This cover shields a small quadcopter's electronics. Datum: rotor centre, x aft, y right, z up from the floor, in mm.

- Sits on the frame at z 19.2, over two spigots 3.2 × 0.8 high at (−5.5, ±15.2). Screws there are 1.4 × 5 with 2.7 heads; their tips end at z 16.
- Plugs beneath reach y ±10 and z 19.6.
- The USB socket must stay open: mouth at x 17.6, y −5.1, 7.5 wide, top z 20.7. So must a lamp at (13.2, −10.3).
- A receiver 14 × 10 hangs inside on 0.5 tape, 12 × 6: centre x −3, top z 21.3. Its 0.5 aerial leaves at (−3.3, −4.4).
- Pairs of 0.6 leads cross the rim at x −11.8 and 7.4 on both sides, and at −1.25 on the right.
- Supply leads leave aft of x 17.5.
- Blades sweep above z 25.6, within 28.4 of (±31.8, ±31.8).
- Hard landing: 12 N down on the deck. 300 a year.

The screws stand outside the electronics, so the cover grows two wings that reach them. Seats 3.6 mm across drop over the spigots, and the sunk screw heads clamp 1 mm of material above them.

It is sintered in PA12, which needs no mould at 300 a year. The deck is about 1 mm thick and crowned by 1.8 mm. Even as a flat strip across the 21.6 mm room, 12 N spread over it gives about 9 MPa. The wings stay below z 23, clear of the blades; the fin along the middle rises higher but lies outside their circles.

Inside, a flat land 6.4 mm wide takes the receiver's tape, because the ceiling itself is curved. The left rear corner is cut away for the USB socket and lamp, and the tail is open for the supply leads. Notches 2.4 × 0.8 mm pass the lead pairs without pinching. They run out to y = 15, where the leads can drop beside the frame. The aerial has a 1.4 mm hole.

CAD program (build123d, mm):

```python
"""Canopy."""

import math
from build123d import *

FRAME_Z, FRAME_H = 15.4, 3.8
FRAME_TOP = FRAME_Z + FRAME_H
BODY_TAIL = 17
BODY_W = 26
SPIGOT_D = 3.2
SPIGOT_H = 0.8
PLAY = 0.2
SCREW_HEAD_D = 2.7
WING_SCREW_L = 5
CLEAR_D = 1.7
WING_GRIP = 1.8
WING_SCREW = (-5.5, 15.2)
DECK_Z, DECK_SLOPE, CROWN, DECK_W = 21.7, 5, 1.8, 24.6
BROW_X, CANOPY_TAIL, TAIL_CORNER = -11, 17.3, 2.4
NOSE = [(-18, 17, 0.6, 0.3), (-15, 22.6, 1.6, 1.3)]  # x, width, height of the edge, crown
USB_NOTCH = (11, -0.8)
WING_FOOT = [(-13, 10), (-12.6, 16), (-6, 20.3), (3.6, 23.4)]
WING_CREASE = [(-10.2, 10), (-9.7, 15.7), (-3.6, 19.3), (3.6, 23.3)]
SCALLOP = [(3.2, 22.6), (0.9, 17.5), (4.2, DECK_W / 2)]
FIN = [(-11.5, 0.8, 24.5), (-6, 3.0, 26.7), (-1, 4.2, 27.6), (4, 4.6, 27.7), (10, 4.6, 27.2), (15.4, 4.6, 26)]  # x, width, crest
WING_LIFT_Y, WING_LIFT = 19, 1.3
FIN_EDGE, WING_EDGE = 0.6, 0.4  # the fin's crest and the wings' rims are blunt
AERIAL_HOLE, AERIAL_HOLE_D = (-3.3, -4.4), 1.4
CANOPY_WALL, ROOM_CROWN = 1, 1.4
NOTCH_W, NOTCH_H, NOTCH_END = 2.4, 0.8, 15
POD_H = 16
BOARD_L = 32
BOARD_W = 22
SOCKET_X = {-1: -11.8, 1: 7.4}  # front and rear motors
CAMERA_SOCKET_X = -1.25
RECEIVER_X = -3
RECEIVER_TOP = 21.3
RECEIVER_TAPE, RECEIVER_TAPE_T = (12, 6), 0.5
UP = (Align.CENTER, Align.CENTER, Align.MIN)


def both_sides(point):
    return [(point[0], side * point[1]) for side in (-1, 1)]


def deck_z(x):
    """The height of the canopy's edge and wings, which slope down to the tail."""
    return DECK_Z - x * math.tan(math.radians(DECK_SLOPE))


def crown_section(x, width, edge_z, crown, base_z=FRAME_TOP):
    with BuildSketch(Plane.YZ.offset(x)) as section:
        with BuildLine():
            Polyline((-width / 2, edge_z), (-width / 2, base_z), (width / 2, base_z), (width / 2, edge_z))
            ThreePointArc((width / 2, edge_z), (0, edge_z + crown), (-width / 2, edge_z))
        make_face()
    return section.sketch


def fin_section(x, width, crest):
    root = min(deck_z(x) + CROWN - PLAY, crest - PLAY)
    with BuildSketch(Plane.YZ.offset(x)) as section:
        Polygon((-width / 2, root - PLAY), (width / 2, root - PLAY), (width / 2, root), (FIN_EDGE / 2, crest),
                (-FIN_EDGE / 2, crest), (-width / 2, root), align=None)
    return section.sketch


def wing_outline(points, height):
    """Front edge and swept outer edge of a wing; height gives z at each x."""
    root, corner, middle, tip = [(x, y, height(x)) for x, y in points]
    back = BODY_TAIL / 2
    with BuildLine() as outline:
        ThreePointArc(corner, middle, tip)
        Polyline(tip, (back, tip[1], height(back)), (back, root[1], height(back)), root, corner)
    return Face(outline.wire())


with BuildPart() as wing:
    loft([wing_outline(WING_FOOT, lambda x: FRAME_TOP), wing_outline(WING_FOOT, lambda x: FRAME_TOP + WING_EDGE),
          wing_outline(WING_CREASE, deck_z)], ruled=True)
    with BuildSketch(Plane.XY.offset(FRAME_Z)):
        with BuildLine():
            ThreePointArc(*SCALLOP)
            Polyline(SCALLOP[2], (SCALLOP[2][0], 0), (BODY_TAIL, 0), (BODY_TAIL, BODY_W), (SCALLOP[0][0], BODY_W), SCALLOP[0])
        make_face()
    extrude(amount=POD_H, mode=Mode.SUBTRACT)
    # The underside rises toward the tip
    split(bisect_by=Plane((0, WING_LIFT_Y, FRAME_TOP), z_dir=(0, -WING_LIFT, WING_FOOT[-1][1] - WING_LIFT_Y)), keep=Keep.TOP)
with BuildPart() as fin:
    loft([fin_section(*row) for row in FIN])
    foot, tip = Vector(USB_NOTCH[0], 0, deck_z(USB_NOTCH[0]) + CROWN), Vector(FIN[-1][0], 0, FIN[-1][2] - FIN_EDGE)
    split(bisect_by=Plane(foot, z_dir=(tip - foot).cross(Vector(0, 1, 0))), keep=Keep.TOP)
# Room for the boards, open at the tail, with a flat land for the receiver's tape
with BuildPart() as room:
    ceiling = [(NOSE[1][0] + CANOPY_WALL / 2, FRAME_TOP + NOSE[1][2] - CANOPY_WALL, NOSE[1][3] - PLAY)]
    ceiling += [(x, deck_z(x) + CROWN - CANOPY_WALL - ROOM_CROWN, ROOM_CROWN) for x in (BROW_X + CANOPY_WALL / 2, CANOPY_TAIL + 1)]
    loft([crown_section(x, BOARD_W - 2 * PLAY, edge, crown, FRAME_Z) for x, edge, crown in ceiling], ruled=True)
    with Locations((RECEIVER_X + RECEIVER_TAPE[0] / 2 + PLAY, 0, RECEIVER_TOP + RECEIVER_TAPE_T)):
        Box(BOARD_L, RECEIVER_TAPE[1] + 2 * PLAY, FRAME_H, align=(Align.MAX, Align.CENTER, Align.MIN), mode=Mode.SUBTRACT)
with BuildPart() as canopy:
    # Nose and crowned deck
    loft([crown_section(x, width, FRAME_TOP + edge, crown) for x, width, edge, crown in NOSE]
         + [crown_section(x, DECK_W, deck_z(x), CROWN) for x in (BROW_X, CANOPY_TAIL)], ruled=True)
    add(wing.part)
    mirror(wing.part, Plane.XZ)
    add(room.part, mode=Mode.SUBTRACT)
    # Notch for the USB socket, the clipped right corner and the aerial's hole
    with BuildSketch(Plane.XY.offset(FRAME_Z)):
        with Locations(USB_NOTCH):
            Rectangle(DECK_W, DECK_W, align=(Align.MIN, Align.MAX))
        with Locations((CANOPY_TAIL, DECK_W / 2)):
            RegularPolygon(TAIL_CORNER, 4)
        with Locations(AERIAL_HOLE):
            Circle(AERIAL_HOLE_D / 2)
    extrude(amount=POD_H, mode=Mode.SUBTRACT)
    add(fin.part)
    # Notches that let the motor and camera leads out over the frame's rails
    with BuildSketch(Plane.XY.offset(FRAME_TOP)):
        with Locations(*[(x, 0) for x in SOCKET_X.values()]):
            Rectangle(NOTCH_W, 2 * NOTCH_END)
        with Locations((CAMERA_SOCKET_X, 0)):
            Rectangle(NOTCH_W, NOTCH_END, align=(Align.CENTER, Align.MIN))
    extrude(amount=NOTCH_H, mode=Mode.SUBTRACT)
    # Sunk screw holes, and seats for the frame's spigots
    with Locations(*both_sides(WING_SCREW)):
        with Locations((0, 0, FRAME_TOP)):
            Cylinder(CLEAR_D / 2, WING_GRIP, align=UP, mode=Mode.SUBTRACT)
            Cylinder(SPIGOT_D / 2 + PLAY, SPIGOT_H, align=UP, mode=Mode.SUBTRACT)
        with Locations((0, 0, FRAME_TOP + WING_GRIP)):
            Cylinder(SCREW_HEAD_D / 2 + PLAY, WING_SCREW_L, align=UP, mode=Mode.SUBTRACT)

result = canopy.part
```
